Inside a robot's forearm, this piece ties the lift nut to the motor that drives it by belt. Datum: the shaft's axis, and z = 0 on the nut housing's top; y points to the elbow, mm.

- Housing: 68 outside, 48 bore, six M4 threads on 56, first at 0°. The nut's bearing comes from above: 48 body, 15 long, with a 64 flange.
- Two posts, M5, at (33, 100) and (-12, 110).
- Motor, 40 square, hangs at (27, 145), with a 12 wide socket on its elbow side. Its own mounting plate lies on top, with M4 screws at ±15, ±28 from the motor's axis, and slides 3 along y.
- Keys must reach screws below at (12.5, 69) and (12.5, 91). An 8 mm cable socket mounts at (41, 191).
- The hood leaves x = ±56 from y = 110 on, and R39 round the shaft.
- A second motor, 40 square, stands at (-26, 156) and passes the plate's level. It slides 3 along y.
- Nut force 370 N, belt pull 50 N.
- 500 a year.

The belt stays tight only if nut and motor sit on one stiff piece, so a single plate spans from the housing to the motor. It is milled from 6 mm 6061-T6. The 48 mm bore and the motor's window come from the same set-up.

The nut's body passes through the plate and 9 mm into the housing, which centres both. The flange screws clamp the plate between them, so the 370 N goes directly into the housing. The two posts carry the motor's end.

The window is 42 x 46 mm for a 40 mm motor, which leaves room to slide it for belt tension. A notch behind it passes the socket. The M4 screws of the motor's plate get 6 mm of thread, one and a half diameters.

From there an ear reaches back along one side to the cable socket. Two 8 mm holes let a key through to the screws below. The outline stays within 54 mm of the middle plane, clear of the hood, and steps back to pass the second motor with 6 mm to spare.

The part in build123d (millimetres):

```python
"""Lift plate. The origin lies on the elbow's axis, so the shaft's axis is at y = -230; z = 0 is the underside, on the nut housing's top."""

import math
from types import SimpleNamespace as Sizes
from build123d import *

def sin(degrees):
    return math.sin(math.radians(degrees))


def cos(degrees):
    return math.cos(math.radians(degrees))


def bolt_circle(d, count, first=0, centre=(0, 0)):
    return [(centre[0] + d / 2 * cos(first + 360 * k / count), centre[1] + d / 2 * sin(first + 360 * k / count)) for k in range(count)]


def both_sides(*points):
    return [(side * x, y) for x, y in points for side in (1, -1)]


def corners(x, y, centre=(0, 0)):
    return [(centre[0] + u, centre[1] + v) for u, v in both_sides((x, -y), (x, y))]


def shifted(points, by):
    return [(x + by[0], y + by[1]) for x, y in points]


def pitch_d(pulley):
    return pulley.teeth * pulley.belt.pitch / math.pi


def belt_reach(start, x, length, a, b):
    """The place at x, behind start, where a belt of this length is taut."""
    free = length - math.pi * (pitch_d(a) + pitch_d(b)) / 2
    span = (free + math.sqrt(free**2 - 2 * (pitch_d(a) - pitch_d(b)) ** 2)) / 4
    return (x, start[1] + math.sqrt(span**2 - (x - start[0]) ** 2))


CLEAR = {3: 3.4, 4: 4.5, 5: 5.5, 6: 6.6, 8: 9}
LEAD_IN = 0.5
LINK2 = 230
M8_SOCKET = Sizes(d=8, pitch=0.5, flats=12, nut=2, behind=14, head=11, high=6)
SOCKET = (12, 7, 14)
TOOL_AT = (0, -LINK2)
POSTS = [(33, -130), (-12, -120)]
LIFT_T = 6
ENCODER_SOCKET_AT, LIFT_EAR, KEY_ACCESS = (41, -39), (33, 48.5, -31), 8
NUT_D = 48
NUT_CIRCLE = 56
HOUSING_D = 68
HTD5 = Sizes(pitch=5, cord=0.57, groove=3.2, depth=2.2, tip=0.5, back=1.7)
LIFT_DRIVER = Sizes(belt=HTD5, teeth=24, width=12)
SCREW_PULLEY = Sizes(belt=HTD5, teeth=28, width=12, hub=37, pilot=9, recess=33.5, sunk=3)
PINION = Sizes(belt=HTD5, teeth=16, width=21, flange=(30, 3), bevel=0.5)
SPLINE_PULLEY = Sizes(belt=HTD5, teeth=48, width=21, hub=42, pilot=3, recess=62, sunk=14)
LIFT_BELT = (425, 10)
SLOW_BELT = (330, 20)
LIFT_MOTOR_AT = belt_reach(TOOL_AT, 27, LIFT_BELT[0], SCREW_PULLEY, LIFT_DRIVER)
IDLER_AT = belt_reach(TOOL_AT, -12, SLOW_BELT[0], SPLINE_PULLEY, PINION)
MOTOR_SLOTS = corners(15, 28)
MOTOR_WINDOW = (42, 46)
CARRIER_SLOTS = corners(24.5, 11)
DOWN = (Align.CENTER, Align.CENTER, Align.MAX)


def above(points, z, frame=Location()):
    """Places on a face that looks up."""
    return [frame * Pos(x, y, z) for x, y in points]


def drilled(places, d, depth):
    with Locations(*places):
        Cylinder(d / 2, depth, align=DOWN, mode=Mode.SUBTRACT)


def lead_in(places, d, size=LEAD_IN):
    """A chamfer at a bore's mouth."""
    with Locations(*places):
        Cone(d / 2, d / 2 + size, size, align=DOWN, mode=Mode.SUBTRACT)


def rounded(size, radius, at=(0, 0)):
    with BuildSketch() as sketch:
        with Locations(at):
            RectangleRounded(*size, radius)
    return sketch.sketch


NUT_BOLTS = bolt_circle(NUT_CIRCLE, 6)
LIFT_THREADS = shifted(MOTOR_SLOTS, LIFT_MOTOR_AT)
CARRIER_ACCESS = shifted(CARRIER_SLOTS[::2], IDLER_AT)  # a key reaches the carrier's two inner screws through the lift plate


def lift_outline():
    (x, y), (inner, outer, back) = LIFT_MOTOR_AT, LIFT_EAR
    with BuildSketch() as outline:
        with BuildLine():
            left, right = (-HOUSING_D / 2, -LINK2), (HOUSING_D / 2, -LINK2)
            ThreePointArc(left, (0, -LINK2 - HOUSING_D / 2), right)
            ear = [(outer, y + 39), (outer, back), (inner, back), (inner, y + 37)]
            FilletPolyline(right, (36, y - 65), (x + 27, y - 34), (x + 27, y + 25), *ear, (x - 27, y + 37), (x - 27, y - 24), (-22, y - 24), left, radius=6)
        make_face()
    return outline.sketch


def lift_window():
    with BuildSketch() as window:
        add(rounded(MOTOR_WINDOW, 4.5, LIFT_MOTOR_AT))
        add(rounded((SOCKET[0] + 6, 20), 4.5, (LIFT_MOTOR_AT[0], LIFT_MOTOR_AT[1] + 20)))
    return window.sketch


with BuildPart() as plate:
    extrude(lift_outline(), LIFT_T)
    extrude(lift_window(), LIFT_T, mode=Mode.SUBTRACT)
    drilled(above([TOOL_AT], LIFT_T), NUT_D, LIFT_T)
    lead_in(above([TOOL_AT], LIFT_T), NUT_D)
    drilled(above(shifted(NUT_BOLTS, TOOL_AT), LIFT_T), CLEAR[4], LIFT_T)
    drilled(above(POSTS, LIFT_T), CLEAR[5], LIFT_T)
    drilled(above(LIFT_THREADS, LIFT_T), 4, LIFT_T)
    drilled(above(CARRIER_ACCESS, LIFT_T), KEY_ACCESS, LIFT_T)
    drilled(above([ENCODER_SOCKET_AT], LIFT_T), M8_SOCKET.d + 0.2, LIFT_T)

result = plate.part
```
